The gauge's two gear trains need a rear plate that carries their bearings and everything in front of them. 20,000 a year.

Datum: midway between the two inlet sockets, x right, y up.
- Sockets at (0, ±22.5): each has a flat end, a 5 mm spigot 1 mm high and an M3 thread in it. They are brazed, so their spacing varies slightly.
- 1.22 mm journals at (0, ±3.5), (-13.04, 6.99) and (13.5, -3.5), shared with a front plate.
- Two pillars with 1.8 mm tenons at (-4.64, 4.74) and (4.8, -3.5).
- Two dial posts with 2.6 mm tenons at (±24.5, 2).
- Moving end pieces, 3.5 x 4 mm, pass the plate's level at (8.5, -21.3) and (-8.5, 21.3) and swing about 2 mm away from the sockets.
- The case is 59.5 mm inside.

The gears are fine, module 0.3, so the shafts must stay where they belong.

Gear mesh decides how this plate is made. It is blanked from C260 brass, 1.21 mm thick, and its four bearings are then drilled in one jig through close bushes, to 1.25 mm H9 and within a 0.05 mm position zone. Punched holes would not be true enough for teeth this small.

The outline is a cross. A 36 x 22 mm middle holds bearings and pillars. Arms 8.5 mm wide reach the sockets and dial posts and leave about 2 mm to the end pieces.

A 5.1 mm hole locates the plate on the upper spigot. Below, a slot 0.3 mm longer than it is wide accepts the sockets' varying distance and still prevents turning. The plate is 0.21 mm thicker than the spigots are high, so the screws clamp the plate itself. Inner corners are rounded to 2 mm for the die.

The part in FreeCAD (millimetres):

```python
"""Base plate."""

from math import cos, radians, sin

import FreeCAD as App
import Part
from FreeCAD import Vector

BOILER, PUMP = 1, -1  # the hand: which way the sector turns under pressure
SHAFT_Y = 3.5
PORT_Y = 22.5
SPIGOT_D = 5
SPIGOT_PLAY = 0.1
BASE_T = 1.21
BASE_ARM_W = 8.5
BASE_MIDDLE = (36, 22, 4)
BEARING_D = 1.25
MODULE = 0.3
PINION_TEETH = 10
WHEEL_TEETH = 80
TRAIN_TURN = {BOILER: -15, PUMP: 0}
PILLAR_R = 8.7
TENON_D = 1.8
POST_X = 24.5
POST_Y = 2
POST_TENON = 2.6
CENTRES = MODULE * (PINION_TEETH + WHEEL_TEETH) / 2
POSTS = [Vector(POST_X, POST_Y, 0), Vector(-POST_X, POST_Y, 0)]
PORTS = [Vector(0, PORT_Y, 0), Vector(0, -PORT_Y, 0)]


def polar(r, angle):
    return Vector(r * cos(radians(angle)), r * sin(radians(angle)), 0)


def placed(point, hand):
    """A point of the layout, in the system of that hand."""
    return Vector(point.x * hand, point.y * hand, 0)


def slot(length, width, centre, angle=0):
    """A round-ended bar as thick as the plate, its length over the ends."""
    r = width / 2
    x = length / 2 - r
    outline = [
        Part.LineSegment(Vector(-x, -r, 0), Vector(x, -r, 0)),
        Part.Arc(Vector(x, -r, 0), Vector(x + r, 0, 0), Vector(x, r, 0)),
        Part.LineSegment(Vector(x, r, 0), Vector(-x, r, 0)),
        Part.Arc(Vector(-x, r, 0), Vector(-x - r, 0, 0), Vector(-x, -r, 0)),
    ]
    face = Part.Face(Part.Wire([curve.toShape() for curve in outline]))
    bar = face.extrude(Vector(0, 0, BASE_T))
    bar.rotate(Vector(0, 0, 0), Vector(0, 0, 1), angle)
    bar.translate(centre)
    return bar


def upright_edges(shape):
    return [edge for edge in shape.Edges if edge.BoundBox.ZLength > BASE_T / 2]


PINION = Vector(0, SHAFT_Y, 0)
PIVOT = {hand: PINION - polar(CENTRES, turn) for hand, turn in TRAIN_TURN.items()}
PILLAR = {hand: PIVOT[hand] + polar(PILLAR_R, turn) for hand, turn in TRAIN_TURN.items()}
PILLARS = [placed(PILLAR[hand], hand) for hand in TRAIN_TURN]
BEARINGS = [placed(point, hand) for hand in TRAIN_TURN for point in (PINION, PIVOT[hand])]

length, width, corner_r = BASE_MIDDLE
port_arms = slot(2 * PORT_Y + BASE_ARM_W, BASE_ARM_W, Vector(0, 0, 0), 90)
post_arms = slot(2 * POST_X + BASE_ARM_W, BASE_ARM_W, Vector(0, POST_Y, 0))

# The corners between the arms and the middle, which a die wants rounded
port_corners = App.BoundBox(
    -BASE_ARM_W, POST_Y - width / 2 - 1, 0,
    BASE_ARM_W, POST_Y + width / 2 + 1, BASE_T,
)
post_corners = App.BoundBox(
    -length / 2 - 1, POST_Y - BASE_ARM_W / 2 - 1, 0,
    length / 2 + 1, POST_Y + BASE_ARM_W / 2 + 1, BASE_T,
)

middle = Part.makeBox(length, width, BASE_T, Vector(-length / 2, POST_Y - width / 2, 0))
middle = middle.makeFillet(corner_r, upright_edges(middle))
plate = middle.multiFuse([port_arms, post_arms]).removeSplitter()
corners = [
    edge
    for edge in upright_edges(plate)
    if port_corners.isInside(edge.CenterOfMass) or post_corners.isInside(edge.CenterOfMass)
]
plate = plate.makeFillet(2, corners)

holes = [
    Part.makeCylinder((SPIGOT_D + SPIGOT_PLAY) / 2, BASE_T, PORTS[0]),
    slot(3 * SPIGOT_PLAY + SPIGOT_D + SPIGOT_PLAY, SPIGOT_D + SPIGOT_PLAY, PORTS[1], 90),
]
holes += [Part.makeCylinder(POST_TENON / 2, BASE_T, point) for point in POSTS]
holes += [Part.makeCylinder(TENON_D / 2, BASE_T, point) for point in PILLARS]
holes += [Part.makeCylinder(BEARING_D / 2, BASE_T, point) for point in BEARINGS]

result = plate.cut(holes)
Part.show(result)
```
